In a nest for car bumpers, a plastic support has to stand 110 mm to one side of the aluminium post that carries it. The post's level top measures 75 mm across the machine and 60 mm along it, and its centre is the datum. The support's foot is up to 120 mm across and 50 mm along, centred 110 mm from the datum along the machine. A hold-down presses on the support with 490 N, 30 degrees from plumb across the machine, 234 mm above the datum. Design the link between the two; the support must be exchangeable with its link, from above. The nest travels, so weight counts. Eight a year.

The link is a short cantilever, and a flat plate does it. I take 15 mm aluminium 6061-T6, 125 mm wide to carry the whole of the support's foot and 170 mm long, from the post's far edge to 30 mm past the foot's centre.

The load's upright part, 424 N, acts 80 mm beyond the post's edge: 34 N m, about 7 MPa, and a sag of 0.03 mm. The sideways part, 245 N at 234 mm up, also twists the plate and moves the loaded point about 0.3 mm; with a 10 mm plate it would be 1.0 mm.

Two pairs of 9 mm holes take M8 screws. The pair at ±22 mm goes down into the post, so plate and support lift off together from above. The pair at ±25 mm, 110 mm away, takes screws from below into the support. The plate is laser cut, then drilled, with 3 mm corners.

CAD program (CadQuery, mm):

```python
"""Jack plate."""

import cadquery as cq

CLEAR = {4: 4.5, 5: 5.5, 6: 6.6, 8: 9, 10: 11, 12: 13.5, 16: 17}
PLATE_T = 15
JACK = (125, 60, 115)
JACK_REACH = 110
JACK_SCREWS = (-22, 22)
SUPPORT_SCREWS = (-25, 25)


def mid(pair):
    return (pair[0] + pair[1]) / 2


def span(pair):
    return pair[1] - pair[0]


def grid(xs, ys):
    return [(x, y) for x in xs for y in ys]


ys = (-JACK[1] / 2, JACK_REACH + 30)

result = (
    cq.Workplane("XY")
    .center(0, mid(ys))
    .rect(JACK[0], span(ys))
    .extrude(PLATE_T)
    .edges("|Z")
    .fillet(3)
    .faces(">Z")
    .workplane(origin=(0, 0, PLATE_T))
    .pushPoints(grid(JACK_SCREWS, [0]) + grid(SUPPORT_SCREWS, [JACK_REACH]))
    .hole(CLEAR[8])
)
```
